- Keeps water and dust out of the lower bearing of a drone motor.
- Datum: the flat underside of the motor's base, z up into the bore. The base is then bolted to a flat flange, so nothing may stand below z = 0.
- Bore: 35 mm, with a 0.5 mm chamfer at its mouth. A groove, 36 mm across, runs from z = 2.6 to 4.2.
- Inside: the end of a 17 mm shaft turns at z = 4.0, up to 2400 rpm; its 9 mm bore runs right through and is open at the rotor's hub; a retaining ring, 30 mm inside, has its lower face at z = 6.5.
- Goes in by hand, after shaft and ring, with no tool or screw.
- No load but splash and vibration; 0 to 40 °C, farm chemicals.
- Needed: 80,000 a year.

A part that only has to stay put and shed water can be a snap-in cup. Polypropylene resists the chemicals and stands being squeezed, but in this shape it is too stiff to go in by hand.

The barb is 35.8 mm across, so the 35 mm bore presses it in by about 2.3 % on the way to the groove. A slope above the barb eases it in; the flat face below then rests on the groove's lower edge and holds it.

The barb is a closed ring only 0.9 mm above the floor. In polypropylene, at 1300 MPa, squeezing the wall alone (4.5 mm high, about 1.6 mm thick) by 2.3 % would take a hoop force of about 215 N, or 2π × 215 N = 1.35 kN all round. Up the 24° slope, with a friction of 0.2, that is a push of about 1 kN, and the floor adds to it; a thumb gives about 100 N. So the cup is moulded in a polypropylene-based thermoplastic elastomer of about 80 Shore A. At some 10 MPa the same sum gives about 7 N for the wall. The solid floor is stiffer: squeezed as much, with a rubber's Poisson's ratio of 0.5, it would press out with 10 MPa × 2.3 % / (1 − 0.5) × 1.5 mm × 110 mm = 76 N all round, which adds about 54 N to the push. That makes some 60 N at most, within a thumb's reach, but only at a friction of 0.2; dry rubber grips far harder, so the barb must be wiped with soapy water before it goes in. Its resistance to the farm chemicals is still to be tried on a sample.

The floor is 1.5 mm thick and starts 0.2 mm inside the base, clear of the flange. Its middle is raised by 0.8 mm, which leaves 1.5 mm to the turning shaft. The wall ends at z = 6.2, just short of the retaining ring.

The band below the barb is 35.3 mm across at its top and 35.1 mm at its foot, so that it presses on the bore and needs no separate seal. A band 0.4 mm narrower would leave a gap of about 0.05 to 0.15 mm a side: that stops flying drops, but not water that creeps up it. The barb still stands 0.25 mm out from the band, to rest on its edge.

The band also squeezes the floor's edge, by about 0.08 mm a side. A flat floor could then bow by up to √(2 × 17.5 × 0.08) = 1.7 mm, down past the flange. With its middle raised it bows up instead, to √(0.8² + 2 × 17.5 × 0.08) = 1.85 mm at most. That is 1.05 mm more than when free, and still 0.45 mm short of the shaft.

Water can also run down the shaft's open bore into the cup, which has no drain, and stand there under the bearing. The shaft's designer is asked for a push-in plug in the top of the 9 mm bore, flush with the shaft's end. Without it, that water still gets in.

CAD program (CadQuery, mm):

```python
"""Bearing cover, in a thermoplastic elastomer of about 80 Shore A. The underside of the motor's base, z = 0 in the brief, lies at z = 31 (MOUNT_TOP) here."""

import cadquery as cq

MOUNT_TOP = 31
BEARING_D = 35
BEARING_Z = (39, 61)

GROOVE_W = 1.6
BORE_GROOVES = [(37, BEARING_Z[0] - GROOVE_W), (36, 33.6)]  # for a DIN 472 circlip and the cover's barb: diameter, lower edge
COVER_BARB_Z = BORE_GROOVES[1][1]

# The band below the barb presses on the bore; the floor's middle is raised, so that the squeeze bows it up, off the flange
r, z, low = BEARING_D / 2 - 0.05, COVER_BARB_Z, MOUNT_TOP + 0.2
profile = (
    cq.Sketch()
    .polygon([
        (0, low + 0.8), (r + 0.1, low), (r + 0.2, z), (r + 0.45, z), (r + 0.4, z + 0.4), (r - 0.1, z + 1.5),
        (r - 0.3, z + 3.6), (r - 1.5, z + 3.6), (r - 1.6, low + 1.5), (0, low + 2.3), (0, low + 0.8),
    ])
    .vertices(cq.selectors.NearestToPointSelector((r - 1.6, low + 1.5, 0)))
    .fillet(0.6)
    .reset()
)
cover = cq.Workplane("XZ").placeSketch(profile).revolve(360, (0, 0, 0), (0, 1, 0))

result = cover
```
